We need the conductor that links a pole's sliding-contact housing to the upper fuse clip, 12 kV and 125 A continuous. Datum: contact tube axis x = y = 0, front negative, z = 0 at the housing's lower face.

- Housing: 66 outside, with M5 threads at x ±20, y ±20. The contact tube, 36, slides through on the axis.
- A rubber buffer on the tube, 42 outside, strikes from below at about 4 m/s (estimate) and then rests with 73 N. Keep a circle of 47 clear for it.
- The column below has its top face at z = −4, and its ears leave 61 between them.
- Fuse clip: its back, 44 wide and 25 high, sits centred on z = −27 with its rear face at y = −44. An M8 bolt runs through it into a column pad at y = −40.
- Poles stand 210 apart. Bare metal of neighbouring phases keeps at least 125.

Joints must stay good in damp, dusty air. Quantity: 3,600 a year.

The current turns a corner here, from a horizontal face to an upright one, so the part is a copper angle. It is laser cut from 4 mm ETP copper, bent once, tumbled and silver plated, which keeps the bolted joints from oxidising. Four millimetres exactly fills the space between housing and column.

The flat leg is 60 wide. It fits between the ears with 0.5 mm on each side, and leaves 210 − 60 = 150 mm to the next phase. Its hole is 37.2, 0.6 clear of the tube all round. The buffer lands on the copper round that hole, with the housing behind it, so the blow doesn't bend the bar. The four screw holes at ±20 keep heads and washers outside the 47 circle.

Toward the front the bar narrows to 44, the width of the clip's back. Past the housing the smallest section is beside the 9 mm bolt hole: (44 − 9) x 4 = 140 mm², so 125 A gives 0.9 A/mm². The upright leg ends at z = −42, below the clip.

CAD program (CadQuery, mm):

```python
"""Upper bar. From the contact housing to the upper clip; z = 0 is its top."""

import cadquery as cq

SIDES = (-1, 1)
DECK_Z = 493
CLIP_Z = 127
FUSE_BODY = 292
FUSE_CAP = 33
CLIP_PITCH = FUSE_BODY + FUSE_CAP
DECK_T = 14
HOUSING_BORE = 37.2
HOUSING_SCREW = 20
UPPER_BAR_WIDTH = 60
BAR_T, BAR_Y = 4, -44

clip = CLIP_Z + CLIP_PITCH - DECK_Z + DECK_T
wide, narrow = UPPER_BAR_WIDTH / 2, 22

# bent strip: inside radius of one thickness
bar = (
    cq.Workplane("YZ")
    .polyline([
        (28, 0),
        (BAR_Y, 0),
        (BAR_Y, clip - 15),
        (BAR_Y + BAR_T, clip - 15),
        (BAR_Y + BAR_T, -BAR_T),
        (28, -BAR_T),
    ])
    .close()
    .extrude(wide, both=True)
)
bar = bar.edges("|X").edges(cq.selectors.NearestToPointSelector((0, BAR_Y, 0))).fillet(2 * BAR_T)
bar = bar.edges("|X").edges(cq.selectors.NearestToPointSelector((0, BAR_Y + BAR_T, -BAR_T))).fillet(BAR_T)

for s in SIDES:
    bar = bar.cut(
        cq.Workplane("XY")
        .polyline([(s * narrow, BAR_Y), (s * wide, BAR_Y), (s * wide, -24), (s * narrow, -32)])
        .close()
        .extrude(-50)
    )

housing_holes = (
    cq.Workplane("XY")
    .circle(HOUSING_BORE / 2)
    .extrude(-BAR_T)
    .rarray(2 * HOUSING_SCREW, 2 * HOUSING_SCREW, 2, 2)
    .circle(5.5 / 2)
    .extrude(-BAR_T)
)
clip_hole = cq.Workplane("XZ", origin=(0, BAR_Y, clip)).circle(9 / 2).extrude(-BAR_T)

result = bar.cut(housing_holes).cut(clip_hole)
```
